Carry a motor's rotor ring and drive a sun gear with it: 3.3 N m at peak, 5,780 rpm at most, air gap 0.3. Depth 0 is the face that the sun's shoulder rests on; plus is rearward.

- Sun: shank 7.98 across, 8 long; in front of 0 a collar 10.5 across and 1.4 long, with two flats 8.4 apart.
- Two bearings 12 x 18 x 4, at 0.5 to 4.5 and 22.4 to 26.4. Their inner rings are 13.8 outside. The fixed hubs round them, 20.4 across, end at 4.5 and begin at 22.4.
- Rotor ring: 3.0 to 28.0, bore 29, narrowing to 28.2 behind 21.8.
- Inside the tail, a bearing 5 x 8 x 2.5 at 23.4 to 25.9. Behind it a 7.8 hub turns separately, from 26.7 on.
- A fixed-angle encoder disc presses on from 26.4 to 28.8.
- A 4.99 tube runs through the middle at another speed.

1,500 a year.

With an air gap of 0.3, the journals must run true to each other, so I turn the shaft from C45 bar and grind both journals in one holding, then each bore true to them.

The rotor sits on two discs, 28.96 across and 1.6 thick, placed just inside the bearing hubs. The ring's narrower end stops against the rear disc. Glue on both carries 3.3 N m at about 0.9 MPa. Between them the shaft is only 9.6 across, which saves weight and inertia; even with all the torque it sees 37 MPa at its thinnest, where the sun's 8 mm bore runs on under it.

Shoulders of 13.6 meet only the bearings' inner rings and keep the discs 0.6 off the hubs.

The sun's shank is bonded into an 8 mm bore. Two dogs, 1.2 high and 8.5 apart, also take its collar by the flats, so the drive doesn't rest on glue alone. At the tail a 7.995 seat holds the small bearing, and an 8.4 relief clears the separate hub.

The model, in CadQuery:

```python
"""Rotor shaft."""

import math
import cadquery as cq

EDGE, LEAD = 0.15, 0.3  # broken edge, lead-in chamfer
BEARING_GRIP = 0.005
MAIN_B = 5
ROTOR_BRG_D = 12
ROTOR_BRG_B = 4
TUBE_BRG_OD = 8
TUBE_BRG_B = 2.5
LIP_T = 0.8
PLANET2_B = 7
PIN1_L = 8
WASHER_T = 0.2
PLANET_PLAY = 0.2
SUN_WASHER_T = 0.2
END_PLAY = 0.2
RUN_GAP = 0.3  # between parts that turn past each other
CARRIER2_AT = LIP_T + MAIN_B
CARRIER2_PLATE = 1.2
CARRIER2_POST = PLANET2_B + 2 * WASHER_T + PLANET_PLAY
CARRIER2_L = CARRIER2_POST + CARRIER2_PLATE
CARRIER1_AT = CARRIER2_AT + CARRIER2_L + RUN_GAP
CARRIER1_T = 2.4
CAGE_AT = CARRIER1_AT + CARRIER1_T
CAGE_L = PIN1_L - CARRIER1_T
SUN1_AT = CAGE_AT + SUN_WASHER_T + END_PLAY / 2
SUN1_B = 4.6
SUN1_COLLAR_L = 1.4
SUN1_SHANK_D = 8
SUN1_SHANK_L = 8
FLATS, DOG_L, DOG_PLAY = 8.4, 1.2, 0.1  # two dogs on the rotor shaft take the first sun by the flats of its collar
PARTITION_WEB = 0.9
FRONT_BRG_AT = CAGE_AT + CAGE_L + RUN_GAP + PARTITION_WEB
ROTOR_BORE = 29
BOND = 0.04
SHAFT_AT = SUN1_AT + SUN1_B + SUN1_COLLAR_L
SHAFT_L, SHAFT_BORE, SHAFT_WAIST_D, TAIL_RELIEF_D = 28.8, 7, 9.6, 8.4
SHOULDER_D, SHOULDER_L, LAND_L = 13.6, 0.6, 1.6
REAR_BRG_AT, TAIL_BRG_AT = 46, 47


def broken(*corners):
    """A half section as (radius, z) points, from corners (diameter, z) or (diameter, z, chamfer)."""
    spots, points = [(c[0] / 2, c[1]) for c in corners], []
    for k, (corner, spot) in enumerate(zip(corners, spots)):
        if len(corner) == 2:
            points.append(spot)
            continue
        for other in (spots[k - 1], spots[(k + 1) % len(spots)]):
            share = corner[2] / math.dist(spot, other)
            points.append((spot[0] + (other[0] - spot[0]) * share, spot[1] + (other[1] - spot[1]) * share))
    return points


TUBE_BRG_SEAT_D = TUBE_BRG_OD - BEARING_GRIP
FRONT_JOURNAL, REAR_JOURNAL = FRONT_BRG_AT + ROTOR_BRG_B - SHAFT_AT, REAR_BRG_AT - SHAFT_AT
FRONT_LAND, REAR_LAND = FRONT_JOURNAL + SHOULDER_L, REAR_JOURNAL - SHOULDER_L
SUN_SEAT_L = SUN1_SHANK_L + 0.3
LAND_D, JOURNAL_D, TAIL_SEAT = ROTOR_BORE - BOND, ROTOR_BRG_D + BEARING_GRIP, TAIL_BRG_AT - SHAFT_AT
ROTOR_SHAFT = broken((SUN1_SHANK_D, 0.2), (FLATS, 0), (FLATS, -DOG_L), (JOURNAL_D, -DOG_L, LEAD), (JOURNAL_D, FRONT_JOURNAL), (SHOULDER_D, FRONT_JOURNAL),
                     (SHOULDER_D, FRONT_LAND), (LAND_D, FRONT_LAND, EDGE), (LAND_D, FRONT_LAND + LAND_L), (SHAFT_WAIST_D, FRONT_LAND + LAND_L),
                     (SHAFT_WAIST_D, REAR_LAND - LAND_L), (LAND_D, REAR_LAND - LAND_L), (LAND_D, REAR_LAND, LEAD), (SHOULDER_D, REAR_LAND), (SHOULDER_D, REAR_JOURNAL),
                     (JOURNAL_D, REAR_JOURNAL), (JOURNAL_D, SHAFT_L, LEAD), (TAIL_RELIEF_D, SHAFT_L, EDGE), (TAIL_RELIEF_D, TAIL_SEAT + TUBE_BRG_B + LEAD),
                     (TUBE_BRG_SEAT_D, TAIL_SEAT + TUBE_BRG_B), (TUBE_BRG_SEAT_D, TAIL_SEAT), (SHAFT_BORE, TAIL_SEAT), (SHAFT_BORE, SUN_SEAT_L), (SUN1_SHANK_D, SUN_SEAT_L))

shaft = cq.Workplane("XZ").polyline(ROTOR_SHAFT).close().revolve(360, (0, 0, 0), (0, 1, 0))
slot = cq.Workplane("XY").rect(SHOULDER_D, FLATS + DOG_PLAY).extrude(-DOG_L)  # the slot between the dogs

result = shaft.cut(slot)
```
